On a valve's hand drive, a wing nut on a standing M10 stud is backed off by 5.5 mm, and a spring lifts the handwheel after it; this part lies between the two, so that the wheel can make its 22 turns without dragging the nut round. The stud has a flat 4 mm from its axis along its whole thread, the wheel's seat is a level face round an 18 mm bore, and the nut's level underside is a 26 mm disc with two wings, 48 mm across. The part must rise and fall with the wheel, in room air, under a spring force of about 14 N (10.5 mm at 1.3 N/mm), and 300 are fitted a year.

Turned clockwise, the wheel would drag the nut down its thread and push itself back into the clutch. The washer prevents this by being unable to turn with the wheel.

Its hole is a 10.4 mm circle cut off by a flat 4.2 mm from the centre. That leaves 0.2 mm round the stud, so the washer slides up and down freely. Centred, it can turn only acos(4/5) − acos(4.2/5) = 4° before the stud's edge meets the flat.

The drag is small: 14 N × 0.2 × 11 mm = 31 N·mm, or about 10 N at the stud's edge, 3 mm off centre. Sheet of 1.5 mm is ample for that. At 26 mm outside, the washer matches the nut's round middle and rests on a ring of the wheel, up to 4 mm wide, round its bore.

It is a flat outline with one hole, so it is laser cut. 304 needs no coating, which the rubbing wheel would wear off.

The model, in CadQuery:

```python
"""Tab washer. Sits on the stud's flat, so that the turning handwheel can't drag the wing nut."""

import math
import cadquery as cq

GAP = 0.2
STUD_FLAT = 4
WASHER_D, WASHER_T = 26, 1.5

hole_r = 10 / 2 + GAP
flat_x = STUD_FLAT + GAP
flat_y = math.sqrt(hole_r**2 - flat_x**2)

result = (
    cq.Workplane("XY")
    .circle(WASHER_D / 2)
    .moveTo(flat_x, flat_y)
    .threePointArc((-hole_r, 0), (flat_x, -flat_y))
    .close()
    .extrude(WASHER_T)
)
```
